A cart door hangs on two hinges, bolted to the front of a hollow post folded from 1.2 mm sheet. That face is thin and could dish under the nuts. Design a part that backs it up from inside.

The post is 32.6 mm wide inside, with inside bend radii of 1.2 mm. From the inner side next to the door, the hinge's two M4 studs are 10.8 mm across; they are 37 mm apart in height. The studs reach 6.8 mm past the inside of the face at most, and must also take a flange nut 4.5 mm high and 11 mm across. The post is open at the back for fitting, and its height sets no limit.

The door weighs 1.5 kg with its centre 225 mm from the pins. The hinges are 128 mm apart, so each sees a sideways pull of 15 x 225 / 128 = 26 N. Eight per cart make 8,000 a year.

The thin face should pass its load to the post's folded corners, so the plate spans nearly the whole flat between the bends. That flat is 32.6 - 2 x 1.2 = 30.2 mm wide. The plate is 29 mm, which leaves 0.6 mm at each side and keeps it off the radii.

At 2 mm thick it is much stiffer than the post's own sheet. The studs still reach 4.8 mm past it, enough to fill the 4.5 mm nut.

Its height of 54 mm puts both nuts fully on the plate, with 8.5 mm from each hole's centre to the end. The holes are 4.5 mm, 37 mm apart and 9 mm from the edge next to the door. They lie off centre because the studs do. Turned over about its long middle line, the plate wouldn't fit, so a wrong assembly shows at once.

It is laser cut from DC01, tumbled to take off the burrs, and zinc plated.

The model, in OpenSCAD:

```openscad
// Hinge plate.
//
// x runs from the outside of the post's side next to the door, 1.2 mm before its
// inside, so the studs' 10.8 mm becomes 12. y is the height, from midway between
// the studs. WIDTH and HINGE_X are the post's two outer sides, measured from the
// cart's left side.

$fn = 96;

M4_CLEAR = 4.5;
WIDTH = 560;
HINGE_X = 525;
HINGE_STUD_X = 12;
HINGE_STUD_Z = [-18.5, 18.5];
HINGE_PLATE = [29, 54, 2];
CORNER_R = 2;
eps = 0.01;

module plate() {
    translate([(WIDTH - HINGE_X) / 2, 0, 0])
        linear_extrude(HINGE_PLATE[2])
            offset(r = CORNER_R)
                offset(delta = -CORNER_R)
                    square([HINGE_PLATE[0], HINGE_PLATE[1]], center = true);
}

module holes() {
    for (z = HINGE_STUD_Z)
        translate([HINGE_STUD_X, z, -eps])
            cylinder(d = M4_CLEAR, h = HINGE_PLATE[2] + 2 * eps);
}

difference() {
    plate();
    holes();
}
```
